Two closing springs of a circuit breaker need a common fixed anchor at their lower ends. The anchor passes through 16.3 mm holes in two steel plates, each 4 mm thick, whose outer faces are 60 mm apart. Measured from the middle between the plates, the springs' hooks lie 69.6 mm to the left and to the right. The springs are 40 mm outside with 5.3 mm wire, and both pull the same way, square to the anchor, with 169 N at rest and 597 N when charged. That change comes with every closing. The anchor must stay centred and keep each hook in its plane. It sits indoors, and 2,000 breakers a year take one each.

One rod through both plates lets the two springs balance each other about the middle, and the plates need no separate studs. It is turned from 16 mm bright bar, which passes the 16.3 mm holes.

An E-clip outside each plate centres the rod. The clip's groove is 12 mm in diameter and is the weakest section, since the spring pulls 39.4 mm farther out: 597 N × 39.4 mm / 170 mm³ = 139 MPa. The groove's sharp corners raise this locally, and the load swings at every closing. I therefore use 42CrMo4 from bar that is sold quenched and tempered.

Each hook lies in a neck 10 mm in diameter and 6 mm wide, so the 5.3 mm wire has 0.7 mm of play. The neck can be thinner than the clip's groove because its inner edge is only 3 mm from the load: 597 × 3 / 98 mm³ = 18 MPa. A 3 mm collar closes each end.

CAD program (CadQuery, mm):

```python
"""Anchor rod."""

import cadquery as cq

SIDE_PLAY = 0.3
CLIP = {8: (6, 12, 0.7), 12: (9, 18.5, 1.1), 16: (12, 23, 1.3)}  # DIN 6799 by shaft: groove, outside, thickness
CRANK_T = 10
BUSH_FLANGE = 2
HOUSING_IN, HOUSING_T = 26, 4
HOUSING_OUT = HOUSING_IN + HOUSING_T
CARRIER_X = HOUSING_OUT + BUSH_FLANGE + SIDE_PLAY
CARRIER_T = 5
RATCHET_X = CARRIER_X + CARRIER_T + SIDE_PLAY
ANCHOR_D = 16
HOOK_OUT = 22
HOOK_D = 10
HOOK_W = 6
CLOSING_X = RATCHET_X + CRANK_T + HOOK_OUT


def ring(diameter, start, width):
    """Cutter for a groove down to diameter, from start along z."""
    return (
        cq.Workplane("XY", origin=(0, 0, start))
        .circle(ANCHOR_D / 2 + 1)
        .circle(diameter / 2)
        .extrude(width)
    )


groove, width = CLIP[ANCHOR_D][0], CLIP[ANCHOR_D][2] + 0.05
clip = HOUSING_OUT + 0.2

# The rod, with a lead-in at both ends
anchor = (
    cq.Workplane("XY")
    .circle(ANCHOR_D / 2)
    .extrude(CLOSING_X + HOOK_W / 2 + 3, both=True)
    .faces("<Z or >Z")
    .edges()
    .chamfer(0.4)
)

# Grooves for the E-clip and the hook, at each end
for cutter in (ring(groove, clip, width), ring(HOOK_D, CLOSING_X - HOOK_W / 2, HOOK_W)):
    anchor = anchor.cut(cutter).cut(cutter.mirror("XY"))

result = anchor
```
